Under the hollow foot that carries a servo motor's power connector, coolant must be kept from the opening where the leads enter the frame. The foot has a recess 1.55 mm deep, 43 mm wide and 53.3 mm long with 3.5 mm corner radii, and its rim clamps metal on metal against a flat seat. Above the recess the foot is hollow: only a ledge about 2.1 mm wide round the edge, and a column round each screw, press on what lies in it. From the connector's axis the recess reaches 30 mm forward and 23.3 mm back. Four M3 screws pass through it at 15.875 mm to each side and 15.875 mm forward and back; water can follow them too. The middle must stay open for four leads and an earth screw 21 mm forward of the axis and 3 mm to one side. The temperature reaches about 85 °C, and 20,000 are needed a year.

The recess sets the squeeze, so thickness is the main choice. A sheet of 2 mm closed to 1.55 mm is squeezed 22%, enough to seal and little enough for the metal rim to meet the frame. Nitrile rubber stands coolant and oil at this temperature, and a steel-rule die cuts the flat shape cheaply.

The outline is 0.2 mm smaller than the recess on every side, so the gasket drops in. Rubber doesn't shrink in volume, and as it is squeezed it spreads into that gap and the open middle. The band is 3.3 mm wide, but only its outer 1.9 mm or so lies under the foot's ledge and is squeezed. The squeeze, not the width, sets the pressure, so this still seals, but a scratch or casting pore need cross only that 1.9 mm to leak.

Four pads, 10 mm wide, reach inward from the band to the screws and close round them with 3.4 mm holes. They seal the screw holes, under the foot's columns, and also stiffen the thin frame. At the rubber a column is about 8.2 mm wide and its hole 5.1 mm, so toward the open middle it squeezes a ring only about 1.6 mm wide, the narrowest part of the seal. The screws go in only after the foot and the connector are on, so they can't place the gasket. It is laid on the frame's seat and the foot is lowered over it. The recess's edge centres it only over the last 2 mm, and rubber caught under the rim would keep the metal from meeting, so the fitter must make sure that the foot has slipped over the gasket all round before the screws go in. The rest of the middle is open for the leads and the earth screw.

The model, in OpenSCAD:

```openscad
// Pedestal gasket.

$fn = 96;

sunk_gasket_t = 2;
power_shell_holes = 31.75;  // size 22, 1 3/8-18 UNEF
pedestal_w = 45;
pedestal_nose = 31;
pedestal_heel = 24.3;
pedestal_rim = 1;  // bare metal is clamped from the receptacle's plate down to the frame, and earths both
recess_corner = 3.5;

recess_w = pedestal_w - 2 * pedestal_rim;
recess_l = pedestal_nose + pedestal_heel - 2 * pedestal_rim;
recess_y = (pedestal_heel - pedestal_nose) / 2;

places = [for (p = [[1, 1], [-1, 1], [-1, -1], [1, -1]]) p * power_shell_holes / 2];

module rounded_rectangle(w, l, r) {
    offset(r = r)
        square([w - 2 * r, l - 2 * r], center = true);
}

module ring() {
    translate([0, recess_y])
        difference() {
            rounded_rectangle(recess_w - 0.4, recess_l - 0.4, recess_corner - 0.2);
            rounded_rectangle(recess_w - 7, recess_l - 7, 4);
        }
}

module pad(x, y) {
    reach = y > 0 ? pedestal_heel - 2.4 : 2.4 - pedestal_nose;
    inner = y > 0 ? y - 5 : y + 5;
    translate([x, (reach + inner) / 2])
        rounded_rectangle(10, abs(reach - inner), 2);
}

linear_extrude(height = sunk_gasket_t)
    difference() {
        union() {
            ring();
            for (p = places)
                pad(p[0], p[1]);
        }
        for (p = places)
            translate(p)
                circle(d = 3.4);
    }
```
